Two M10x1 screws, 50 mm long, set a printing table fore and aft and in angle; this member across the front of the base carries them 275 mm either side of the middle, 23.8 mm below deck level, and guides their brass nuts over ±10 mm. Each nut is 24 mm wide and 18 mm long, reaches 9 mm below the axis and slides at deck level on a sole 32 mm wide; each screw's collar is held in front by a boss with M4 screws that enter the bar by 6 mm, 13 mm above and below the axis, and at the back four M8 screws enter by 14.3 mm at ±190 and ±235 mm, on the axis's height. The table takes up to 240 N to move (50 kg x 9.81 x 0.15 = 74 N of friction, and up to 166 N of springs), ink and wash-up fluid drip here, and 200 are needed a year.

The bar has to hold the screws, stop the nuts turning and give their soles a flat track. One piece does all three, so the parts can't shift against each other.

I mill it from bright mild steel flat bar, 50.8 x 47.6 mm and 700 mm long. Bright bar is flat enough to carry the soles without milling. It is painted against rust from the fluid that drips here, but the pockets, the soles' tracks, the screw holes, the front face under the bosses and the threads stay bare and greased, since paint would fill the 0.1 mm of play that the nuts and the screws have, and would wear off under the collars.

Each nut drops into a pocket from above. The pocket is 24.1 mm wide, so the nut can't turn, and 38 mm long, which is the 18 mm nut plus 20 mm of travel. That leaves walls of 6.4 mm in front and behind. It is 32.9 mm deep, and its 6 mm corners admit a 12 mm cutter.

The screw holes are 10.1 mm and plain, so only the collar locates the screw and nothing binds. The 50 mm screw ends 0.8 mm inside the bar. Four M8 threads, 17 mm deep, take the fixing screws from behind. The upper M4 threads break through the 6.4 mm front wall into the pockets, so longer boss screws would foul the nuts: at 6 mm they stay 0.4 mm short of the pocket.

CAD program (OpenSCAD, mm):

```openscad
// Adjuster bar. z = 0 is the screws' axis, 23.8 below deck level; y = 0 is the front face.

$fn = 96;

INCH = 25.4;
PITCH = [[3, 0.5], [4, 0.7], [5, 0.8], [6, 1], [8, 1.25], [10, 1.5], [12, 1.75], [16, 2]];
PLAY = 0.1;
BASE_W = 700;
BAR_D = 2 * INCH;
BAR_H = 1.875 * INCH;
ADJUST_X = 275;
ADJUST_TRAVEL = 10;
ADJUST_THREAD = 10;
NUT_W = 24;
NUT_L = 18;
NUT_FLOOR = 9;
POCKET_R = 6;
BOSS_HOLES = [-13, 13];
BAR_SCREW_XS = [190, 235];

SIDES = [-1, 1];
eps = 0.01;

function core_size(d, pitch) = round((d - pitch + 0.01) * 10) / 10;

// A hole up along z, open at z = 0.
module drill(d, depth) {
    translate([0, 0, -eps])
        cylinder(d = d, h = depth + eps);
}

// A thread, over a core hole that is three pitches deeper. The upper M4 ones break into the pockets.
module tap(d, depth) {
    pitch = lookup(d, PITCH);
    drill(core_size(d, pitch), depth + 3 * pitch);
    drill(d, depth);
}

// A rectangle with round corners.
module rounded(width, height, radius) {
    offset(r = radius)
        square([width - 2 * radius, height - 2 * radius], center = true);
}

module nut_pocket() {
    bottom = -NUT_FLOOR - PLAY / 2;
    translate([0, 0, bottom])
        linear_extrude(BAR_H / 2 - bottom + eps)
            rounded(NUT_W + PLAY, NUT_L + 2 * ADJUST_TRAVEL, POCKET_R);
}

module bar() {
    difference() {
        translate([-BASE_W / 2, 0, -BAR_H / 2])
            cube([BASE_W, BAR_D, BAR_H]);

        for (s = SIDES) {
            translate([s * ADJUST_X, BAR_D / 2, 0])
                nut_pocket();

            translate([s * ADJUST_X, 0, 0])
                rotate([-90, 0, 0])
                    drill(ADJUST_THREAD + PLAY, BAR_D + eps);

            for (z = BOSS_HOLES)
                translate([s * ADJUST_X, 0, z])
                    rotate([-90, 0, 0])
                        tap(4, 8);

            for (x = BAR_SCREW_XS)
                translate([s * x, BAR_D, 0])
                    rotate([90, 0, 0])
                        tap(8, 17);
        }
    }
}

bar();
```
